The forearm links a robot's elbow to its wrist, houses the wrist's drive, and should be light. Origin: the elbow axis, on the centre plane.

- Right: elbow reducer, face at 138 mm, pilot 272, 24 M10 on a 296 circle. Peak torque 9,200 N m.
- Left: elbow motor, face at 85, pilot 180, four M12 on 215. Its 28 mm shaft crosses to the reducer.
- Front: wrist reducer, face at 680, axis 41 below the elbow's, pilot 200, 20 M10 on 218.
- Along that lower axis runs a 50 mm shaft. Its bearing, 68 outside and 12 wide, lies 90 to 102 behind the elbow.
- Rear: a plate with three motors, face 180 behind. Ahead of it, in oil, run two wheels 154 across, one behind the other on the lower axis, and their pinions 104 across, 125 above and below.
- A hose holder and two polyurethane buffers are attached.
- Dusty, wet hall. 1,500 a year.

Weight here loads both elbow and shoulder, so the forearm is aluminium A356. It must be hollow for shafts and gears, with seats on four sides, which suits sand casting with cores and then milling.

The walls are 13 mm, at the cheek on the right too. Without that cheek, the section ahead of the elbow is about 204 wide and 276 high. Counted only as an ellipse, it has a modulus of 5.4 x 10⁵ mm³, so the full 9,200 N m gives 17 MPa. Stiffness and sound casting set the wall, not strength.

A 20 mm bulkhead behind the elbow holds the shaft's bearing and closes off the oil room for the gears. The floor of that room is cored 6 mm clear of the lower pinion, which keeps the oil it needs small. Toward the front the body changes from a tall section to a round nose for the wrist reducer.

Motor pad, reducer boss, hose pad and buffer lugs are cast on. The motor pad is dished from inside, so that its thick middle doesn't freeze last.

The cheek swells from the right side 230 to 480 mm ahead of the elbow, and the core widens to follow it and leave 13 mm. Left solid, the cheek would be up to 49 mm thick. It would freeze long after the walls and shrink porous, and it would carry about 1.4 kg for nothing. The buffer lugs behind it, 52 mm thick, stay solid and need chills.

The model, in CadQuery:

```python
"""Forearm."""

import math
import cadquery as cq

X, Y, Z = cq.Vector(1, 0, 0), cq.Vector(0, 1, 0), cq.Vector(0, 0, 1)
ORIGIN = (0, 0, 0)
PITCH = {3: 0.5, 4: 0.7, 5: 0.8, 6: 1, 8: 1.25, 10: 1.5, 12: 1.75, 16: 2, 20: 2.5, 24: 3}
FIRM = 0.018
TIGHT = 0.011
LEAD_IN = 0.5
DRIVE_DOWEL = (8, 20)
TAPER_PLUG = (10, 8)
SPIGOT = 0.15


def pos(x=0, y=0, z=0):
    return cq.Location(cq.Vector(x, y, z))


def rot(axis, degrees):
    return cq.Location(cq.Vector(0, 0, 0), axis, degrees)


def at(origin, way=Z, key=None):
    """A place whose z points that way; key is where its x (a keyway, a tooth, a plug) points."""
    if key is None:
        key = Y if abs(way.x) > 0.9 else X - way * way.x
    return cq.Location(cq.Plane(cq.Vector(*origin), key, way))


def up(place, z):
    return place * pos(0, 0, z)


def ring(place, radius, angles):
    """Places on a bolt circle: at these angles, or so many of them, evenly."""
    angles = [(k + 0.5) * 360 / angles for k in range(angles)] if isinstance(angles, int) else angles
    return [place * rot(Z, a) * pos(radius) for a in angles]


def clusters(middles, count, step):
    return [m + (k - (count - 1) / 2) * step for m in middles for k in range(count)]


def polar(radius, degrees, centre=(0, 0)):
    return centre[0] + radius * math.cos(math.radians(degrees)), centre[1] + radius * math.sin(math.radians(degrees))


def about_y(centre, y, radius, degrees, facing):
    """A place beside an axis along y, looking outward (facing 0) or along the circle (90 or -90)."""
    (x, z), (dx, dz) = polar(radius, degrees, centre), polar(1, degrees + facing)
    return at((x, y, z), cq.Vector(dx, 0, dz), Y)


class Holes:
    def __init__(self, places, d, depth, tapped=False, through=False, fine=0):
        self.places = places  # their mouths, z out of the metal
        self.d = d
        self.depth = depth
        self.tapped = tapped
        self.through = through
        self.fine = fine  # pitch, if not coarse

    @property
    def pitch(self):
        return self.fine or PITCH[self.d]


def plug_holes(places, wall):
    """For taper plugs M10 x 1."""
    return Holes(places, TAPER_PLUG[0], wall, True, True, fine=1)


def dowel_holes(places):
    """Reamed H7, for half a dowel."""
    return Holes(places, DRIVE_DOWEL[0], DRIVE_DOWEL[1] / 2 + 2)


class Motor:
    def __init__(self, side, pilot, circle):
        self.side = side
        self.pilot = pilot
        self.circle = circle


class Reducer:
    def __init__(self, case, length, flange, flange_to):
        self.case = case
        self.length = length
        self.flange = flange
        self.flange_to = flange_to


LINK = 1150
DROP = 41
ZEROED_AT = {"A1": -20, "A2": -120, "A3": 110}  # the wrist's axes are zeroed at 0
MAIN_MOTOR = Motor(side=184, pilot=180, circle=215)
A3_REDUCER = Reducer(case=272, length=106, flange=320, flange_to=62)
A4_REDUCER = Reducer(case=200, length=90, flange=236, flange_to=70)
A4_PINION, A4_WHEEL = (2, 50), (2, 75)  # A5 has the same pair
MOTOR_STEP = A4_PINION[0] * (A4_PINION[1] + A4_WHEEL[1]) / 2
B61909 = (45, 68, 12)
QUILL_SEAL = (28, 40, 7)
LONG_GAUGE = 58
GAUGE_THREAD = 12
NOTCH_PIN = (8 + FIRM, 24)


def notch_hole(top, proud):
    """For a notch pin whose top lies at that place."""
    return Holes([up(top, -proud)], round(NOTCH_PIN[0]), NOTCH_PIN[1] - proud + 1)


A3_SEAT_Y = -200
A3_GAUGE = Holes([at((-33, -129, LINK - 230), -Z, Y)], GAUGE_THREAD, 14, True)  # in the lug that meets the forearm's buffers
A3_NOTCH = rot(Y, 90 - ZEROED_AT["A3"]) * pos(0, 0, -LINK) * up(A3_GAUGE.places[0], -LONG_GAUGE)
HOLDER_Z = 130
HOLDER_PAD = (255, 395, -32, 44, 15)
HOLDER_CORE = (268, 382, -19, 31, 10)  # the pad is cored out from inside
REAR_X = -180
NOSE_X = 680
SEAM_X = 546
FOREARM_ROWS = [(-184, -95, 95, -236, 154, 45, 45), (-125, -95, 95, -235, 160, 48, 62), (0, -93, 94, -202, 166, 60, 80), (130, -92, 94, -180, 150, 62, 76),
                (200, -94, 97, -170, 130, 58, 78), (290, -98, 106, -163, 113, 54, 90), (380, -106, 114, -161, 102, 64, 106),
                (480, -116, 119, -161, 90, 90, 116), (SEAM_X, -120, 120, -161, 79, 119, 119)]
FOREARM_WALL, BULKHEAD = 13, (-104, -84)
SUMP_D, SUMP_PAD, SUMP_Z = A4_PINION[0] * (A4_PINION[1] + 2) + 12, (-178, -120, -32, 32, 8), -238  # the floor is cored 6 clear of that pinion, over a pad
MOTOR_Y = 85
A3_SEAT, A3_MOTOR_SEAT = at((0, A3_SEAT_Y, 0), Y), at((0, MOTOR_Y, 0), Y, -Z)
BOSS_Y, A3_FLOOR_Y = A3_SEAT_Y + A3_REDUCER.flange_to, A3_SEAT_Y + A3_REDUCER.length + 2
A3_CASE_CIRCLE, A4_CASE_CIRCLE = (148, clusters(range(20, 360, 60), 4, 11)), (109, clusters(range(45, 360, 90), 5, 9.5))
WRIST_MOTOR_Z = {"A4": -DROP - MOTOR_STEP, "A5": -DROP + MOTOR_STEP, "A6": -DROP}
PLATE_SCREWS = [(s * y, -DROP + t * z) for s in (1, -1) for t in (1, -1) for y, z in ((79, 64), (72, 172))]
FOREARM_CASE_HOLES = Holes([up(p, A3_REDUCER.flange_to) * rot(X, 180) for p in ring(A3_SEAT, *A3_CASE_CIRCLE)], 10, 26, True)
FOREARM_NOSE_HOLES = Holes(ring(at((NOSE_X, 0, -DROP), X), *A4_CASE_CIRCLE), 10, 25, True)
FOREARM_REAR_HOLES = Holes([at((REAR_X, y, z), -X) for y, z in PLATE_SCREWS], 8, 18, True)
PLATE_DOWELS = [(s * 82, -DROP + s * 118) for s in (1, -1)]
FOREARM_DOWELS = dowel_holes([at((REAR_X, y, z), -X) for y, z in PLATE_DOWELS])
FILLER_Z = 172
FOREARM_FILLER, FOREARM_DRAIN = plug_holes([at((-160, 0, FILLER_Z))], 30), plug_holes([at((-160, 0, SUMP_Z), -Z)], 15)
FOREARM_EYE_HOLE, FOREARM_SPARE_HOLE = Holes([at((0, 0, 182))], 12, 18, True), Holes([at((76, -82, -156), -Y)], 6, 8, True)
FOREARM_NOTCH_HOLE = notch_hole(A3_NOTCH, 10)
FOREARM_MOTOR_HOLES = Holes(ring(A3_MOTOR_SEAT, MAIN_MOTOR.circle / 2, 4), 12, 23, True, True)
FOREARM_BUFFER_HOLES = Holes([about_y(ORIGIN, -134, 212, -10, -90), about_y(ORIGIN, -134, 212, 28, 90)], 10, 20, True)
FOREARM_PAD_HOLES = Holes([at((x, y, HOLDER_Z)) for x, y in ((275, 30), (350, 30), (300, -10), (375, -20))], 8, 18, True)
OIL_SPOTS = ((110, 0), (0, -110))
FOREARM_OIL_HOLES = Holes([at((x, 94, z), Y) for x, z in OIL_SPOTS], 16, 14, True, fine=1.5)
FOREARM_OIL_WAYS = Holes([at((x, A3_FLOOR_Y, z), -Y) for x, z in OIL_SPOTS], 12.2, 14, through=True)
FOREARM_OIL_ENDS = Holes(FOREARM_OIL_HOLES.places, FOREARM_OIL_WAYS.d, 32, through=True)
FOREARM_PROPS = [at((-140, 94.5, z), Y) for z in (96, -161)]  # spot faces, where two props for the mill were cast on
BULKHEAD_SEAT, RETAINER, RETAINER_SPIGOT = at((BULKHEAD[0], 0, -DROP), -X), (63, 108, 14), 2
RETAINER_CIRCLE = (47, 6)
FOREARM_RETAINER_HOLES = Holes(ring(BULKHEAD_SEAT, *RETAINER_CIRCLE), 6, 13, True)
BULKHEAD_HOLES = plug_holes([at((BULKHEAD[0], y, -DROP + z), -X) for y, z in ((-48, -52), (48, -52), (0, 75))], BULKHEAD[1] - BULKHEAD[0])
WHEEL_X = -156
GEAR_WIDTH = 18
ALONG_X, ALONG_Y = at(ORIGIN, X), at(ORIGIN, Y)


def outline(work, corners):
    """Draws a closed wire through corners (x, y) or (x, y, radius) on a workplane."""
    points = [cq.Vector(*corner[:2]) for corner in corners]
    for k, (here, corner) in enumerate(zip(points, corners)):
        back, ahead = (points[k - 1] - here).normalized(), (points[(k + 1) % len(points)] - here).normalized()
        radius, half = sum(corner[2:]), back.getAngle(ahead) / 2
        reach = radius / math.tan(half) if radius else 0
        start, end = here + back * reach, here + ahead * reach
        work = work.lineTo(start.x, start.y) if k else work.moveTo(start.x, start.y)
        if radius:
            middle = here + (back + ahead).normalized() * (radius / math.sin(half) - radius)
            work = work.threePointArc((middle.x, middle.y), (end.x, end.y))
    return work.close()


def oblong(u0, u1, v0, v1, above=0, below=None):
    below = above if below is None else below
    return [(u0, v0, below), (u1, v0, below), (u1, v1, above), (u0, v1, above)]


def slab(corners, way, start, end, rounds=(0, 0)):
    """Extrudes an outline in (y, z), (x, z) or (x, y) along X, Y or Z, with a radius round either end."""
    plane, sign = {"X": ("YZ", 1), "Y": ("XZ", -1), "Z": ("XY", 1)}[way]
    block = outline(cq.Workplane(plane).workplane(offset=sign * start), corners).extrude(sign * (end - start))
    for which, radius in zip("<>", rounds):
        if radius:
            block = block.faces(which + way).edges().fillet(radius)
    return block


def turned(corners, *places):
    """Revolves corners (r, z) about the z of those places."""
    body = outline(cq.Workplane("XZ"), corners).revolve(360, (0, 0, 0), (0, 1, 0)).val()
    return cq.Workplane("XY").newObject([body.moved(place) for place in places])


def rod(d, start, end, *places):
    body = cq.Solid.makeCylinder(d / 2, abs(end - start), cq.Vector(0, 0, min(start, end)))
    return cq.Workplane("XY").newObject([body.moved(place) for place in places])


def seat(d, depth, place):
    """The cutter for a seat with a lead-in, down from the face at that place."""
    return turned([(0, -depth), (d / 2, -depth), (d / 2, -LEAD_IN), (d / 2 + LEAD_IN, 0), (0, 0)], place)


def drill(*sets):
    """The cutters for sets of holes."""
    cutters = []
    for holes in sets:
        r, depth = holes.d / 2, holes.depth
        mouth = [(0, 0.5), (r, 0.5)]
        if holes.through:
            floor = [(r, -depth - 0.5), (0, -depth - 0.5)]
        elif holes.tapped:
            core, deep = round(holes.d - holes.pitch + 0.01, 1) / 2, depth + 2 * holes.pitch
            floor = [(r, -depth), (core, -depth), (core, -deep), (0, -deep - 0.6 * core)]
        else:
            floor = [(r, -depth), (0, -depth - 0.6 * r)]
        cutters += turned(mouth + floor, *holes.places).vals()
    return cq.Workplane("XY").newObject(cutters)


def even(rows, count):
    """Rows at even steps, on curves that pass through the given ones and never overshoot them."""
    steps = [math.hypot(b[0] - a[0], max(abs(v - u) for u, v in zip(a[1:5], b[1:5]))) for a, b in zip(rows, rows[1:])]
    rates = [[(v - u) / h for u, v in zip(a, b)] for a, b, h in zip(rows, rows[1:], steps)]
    slopes = [rates[0], *([2 * p * q / (p + q) if p * q > 0 else 0 for p, q in zip(a, b)] for a, b in zip(rates, rates[1:])), rates[-1]]
    out = []
    for i in range(count):
        s, k = i * sum(steps) / (count - 1), 0
        while k < len(steps) - 1 and s > steps[k]:
            s, k = s - steps[k], k + 1
        t, h = s / steps[k], steps[k]
        out.append([(1 + 2 * t) * (1 - t) ** 2 * a + t * (1 - t) ** 2 * h * p + t * t * (3 - 2 * t) * b + t * t * (t - 1) * h * q
                    for a, b, p, q in zip(rows[k], rows[k + 1], slopes[k], slopes[k + 1])])
    return out


def lofted(wires):
    return cq.Workplane(obj=cq.Solid.makeLoft(wires))


def limb(rows, count, wall=0):
    """A body along x through rows of rounded sections; with wall, the room inside it."""
    return lofted([outline(cq.Workplane("YZ", origin=(x, 0, 0)),
                           oblong(y0 + wall, y1 - wall, z0 + wall, z1 - wall, above - wall, below - wall)).val()
                   for x, y0, y1, z0, z1, above, below in even(rows, count)])


def forearm_casting():
    nose, bore = at((0, 0, -DROP), X), A4_REDUCER.case / 2 - 4
    pad = MAIN_MOTOR.side / 2 + 3
    cheek, wall = pos(228, -28, -36) * rot(Y, 1) * rot(Z, 5) * ALONG_X, FOREARM_WALL
    room = (
        limb(FOREARM_ROWS, 14, FOREARM_WALL)
        .union(turned([(0, wall), (112 - wall, wall, 60 - wall), (112 - wall, 300), (0, 300)], cheek))  # the core follows the cheek, so that it freezes with the walls
        .cut(slab(oblong(-150, 150, -300, 300), "X", *BULKHEAD))
        .cut(slab(oblong(-105, 105, -105, 105, 20), "Y", 62, 150))
        .cut(rod(36, 0, -32, *FOREARM_OIL_HOLES.places))
        .union(turned([(0, 60), (80, 60), (70, 70, 10), (0, 70)], ALONG_Y))  # the motor pad is dished from inside, so that its middle freezes first
        .cut(rod(28, 10, -40, *FOREARM_REAR_HOLES.places))
        .cut(rod(22, 10, -24, *FOREARM_DOWELS.places))
        .cut(slab(oblong(*HOLDER_PAD), "Z", 84, 150))
        .union(slab(oblong(*HOLDER_CORE), "Z", 80, HOLDER_Z - 2 * FOREARM_WALL, rounds=(0, 6)))
        .union(rod(SUMP_D, REAR_X - 10, WHEEL_X + GEAR_WIDTH + 6, at((0, 0, WRIST_MOTOR_Z["A4"]), X)))
    )
    casting = (
        limb(FOREARM_ROWS, 14)
        .union(turned([(0, 0), (112, 0, 60), (112, 300), (0, 300)], cheek))  # the cheek that runs out into the nose
        .union(turned([(0, BOSS_Y), (A3_REDUCER.flange / 2, BOSS_Y), (A3_REDUCER.flange / 2 + 2, -50), (0, -50)], ALONG_Y))
    )
    section = outline(cq.Workplane("XY"), oblong(-26, 70, -26, 26, 18)).val()
    for place in FOREARM_BUFFER_HOLES.places:
        casting = casting.union(lofted([section.moved(place * pos(42 * t * t, 0, -80 * t)) for t in (0, 0.35, 0.7, 1)]))
    return (
        casting
        .union(slab(oblong(*HOLDER_PAD), "Z", 80, HOLDER_Z))
        .union(rod(16, 0, -14, *FOREARM_NOTCH_HOLE.places))
        .union(slab(oblong(-82, -48, -178, -130, 12), "X", 60, 165, rounds=(3, 10)))  # pad behind the cheek, with a nib at its corner
        .union(slab(oblong(64, 72, -176, -168, 2), "Y", -92, -70))
        .union(slab(oblong(-178, -140, -22, 22, 8), "Z", 148, FILLER_Z, rounds=(0, 3)))
        .union(turned([(0, -24), (24, -24), (15, 0, 5), (0, 0)], FOREARM_EYE_HOLE.places[0]))
        .union(slab(oblong(644, 676, -14, 14, 5), "Z", -DROP - 123, -DROP - 110, rounds=(2, 0)))  # pad under the nose
        .union(slab(oblong(*SUMP_PAD), "Z", SUMP_Z, SUMP_Z + 12, rounds=(2, 0)))
        .cut(room)
        .union(rod(RETAINER[1] + 2, -10, 0, BULKHEAD_SEAT))
        .cut(rod(60, -30, 10, BULKHEAD_SEAT))
        .union(turned([(106, SEAM_X), (A4_REDUCER.flange / 2, SEAM_X), (A4_REDUCER.flange / 2, NOSE_X), (bore, NOSE_X), (bore, 630), (106, 600)], nose))
        .cut(slab(oblong(-150, 150, -300, 300), "X", REAR_X - 20, REAR_X))
        .cut(slab(oblong(-pad, pad, -pad, pad, 12), "Y", MOTOR_Y, 150))
        .cut(rod(A3_REDUCER.case - 6, BOSS_Y - 10, A3_FLOOR_Y, ALONG_Y))
        .cut(rod(36, -100, 100, ALONG_Y))
    )


forearm = (
    forearm_casting()
    .cut(seat(A3_REDUCER.case + SPIGOT, A3_FLOOR_Y - BOSS_Y, at((0, BOSS_Y, 0), -Y)))
    .cut(seat(QUILL_SEAL[1], QUILL_SEAL[2], at((0, A3_FLOOR_Y, 0), -Y)))
    .cut(seat(MAIN_MOTOR.pilot + SPIGOT, 5, A3_MOTOR_SEAT))
    .cut(seat(A4_REDUCER.case + SPIGOT, 22, at((NOSE_X, 0, -DROP), X)))
    .cut(seat(B61909[1] - TIGHT, B61909[2] + RETAINER_SPIGOT, BULKHEAD_SEAT))
    .cut(drill(FOREARM_CASE_HOLES, FOREARM_NOSE_HOLES, FOREARM_REAR_HOLES, FOREARM_MOTOR_HOLES, FOREARM_BUFFER_HOLES,
               FOREARM_PAD_HOLES, FOREARM_OIL_HOLES, FOREARM_OIL_WAYS, BULKHEAD_HOLES, FOREARM_RETAINER_HOLES,
               FOREARM_DOWELS, FOREARM_FILLER, FOREARM_DRAIN, FOREARM_EYE_HOLE, FOREARM_SPARE_HOLE, FOREARM_NOTCH_HOLE), clean=False)
    .cut(drill(FOREARM_OIL_ENDS), clean=False)
    .cut(rod(28, 0, 5, *FOREARM_PROPS))
)

result = forearm
```
